In the shoulder and elbow cylinders of an underwater manipulator, this piece divides a honed stainless bore of 50 mm. The rod ends in an M20 × 1.5 stud, 28 mm long from its shoulder, with a small O-ring against that shoulder. Oil at 207 bar pushes with 40.6 kN and pulls with 27.9 kN. An 8 mm oil port is centred 5 mm above the bore's flat floor and must stay open when the cylinder is fully in. The joint to the rod must not work loose. Make 48 a year.

Stainless on stainless would gall, so the piston is phosphor bronze, turned from bar. Its land is 49.92 mm across and 24 mm long, which guides it in the bore. One groove, 2 mm deep, takes a 2.5 mm O-ring that seals both ways with about a fifth of squeeze.

Behind the land stands a hub 5 mm high with a 30 mm hexagon milled on it. The hub stops on the floor and keeps an oil space round it, so the port is never closed. The hexagon takes a spanner: 160 N·m puts about 45 kN into the stud, well past the 27.9 kN pull, so the joint doesn't open. The free stud is too short to keep that tension for certain once the faces settle, so the thread also takes locking compound, which stops the piston from unscrewing.

The thread runs on through the hub and engages for 24.5 mm. At the 45 kN of tightening its shear is about 58 MPa. On the rod's side a counterbore, 20.2 mm across and 3.5 mm deep, houses the stud's O-ring and stops oil creeping along the thread.

CAD program (build123d, mm):

```python
"""Large piston. z = 0 is the land's rear face, 5 mm above the bore's floor when the cylinder is fully in; the rod's shoulder bears at z = 24."""

from types import SimpleNamespace as Sizes
from build123d import *

YAW_HEAD = 48
LARGE_EYE = Sizes(name="Large", pin=40, bush=44, d=60, w=30, head=YAW_HEAD)
LARGE_RAM = Sizes(name="Large", bore=50, rod=28, stud=20, stud_l=22, hub=30, tube=60, collar=64, foot=LARGE_EYE, tip=LARGE_EYE,
                  neck=30, floor=42, piston=24, stroke=182, eye_neck=45, closed=384.5, barrel="Large barrel", bar="Large rod", ports=0)
RAM_STUB = 5
STUD_SEAL_SEAT = (0.2, 3.5)
CORD_DEPTH = 2
CORD_GROOVE = 3.3


def span(width, middle=0):
    return middle - width / 2, middle + width / 2


def half_section(*points):
    """The sketch of a turned piece, from (diameter, z), (diameter, z, chamfer) or (diameter, z, -radius)."""
    plain, breaks, outline = [Vector(p[0] / 2, p[1]) for p in points], [p[2] if len(p) > 2 else 0 for p in points], []
    for k, size in enumerate(breaks):
        neighbours = (plain[k - 1], plain[(k + 1) % len(plain)])
        outline += [plain[k] + (n - plain[k]).normalized() * size for n in neighbours] if size > 0 else [plain[k]]
    with BuildSketch(Plane.XZ) as section:
        with BuildLine():
            Polyline(*outline, close=True)
        make_face()
        for corner, size in zip(plain, breaks):
            if size < 0:
                fillet(section.vertices().sort_by_distance(corner)[0], -size)
    return section.sketch


def cord_groove(d, z, inside=False, depth=CORD_DEPTH):
    """Corners of a seal's groove about z, with z rising."""
    root = d + 2 * depth * (1 if inside else -1)
    low, high = span(CORD_GROOVE, z)
    return [(d, low), (root, low), (root, high), (d, high)]


def piston_seal_z(length):
    return length / 2 - 1


def piston_section(bore, length, ram):
    land, hub, seat, floor = bore - 0.08, round(1.13 * ram.hub), ram.stud + STUD_SEAL_SEAT[0], length - STUD_SEAL_SEAT[1]
    return half_section((ram.stud, -RAM_STUB), (hub, -RAM_STUB, 0.5), (hub, 0), (land, 0, 0.8), *cord_groove(land, piston_seal_z(length)),
                        (land, length, 0.8), (seat + 0.6, length), (seat, length - 0.6), (seat, floor), (ram.stud, floor))


bore = LARGE_RAM.bore
length = LARGE_RAM.piston
ram = LARGE_RAM

with BuildPart() as disc:
    revolve(piston_section(bore, length, ram), Axis.Z)
    with BuildSketch():
        Circle(bore)
        RegularPolygon(ram.hub / 2, 6, major_radius=False, mode=Mode.SUBTRACT)
    extrude(amount=-RAM_STUB, mode=Mode.SUBTRACT)

result = disc.part
```
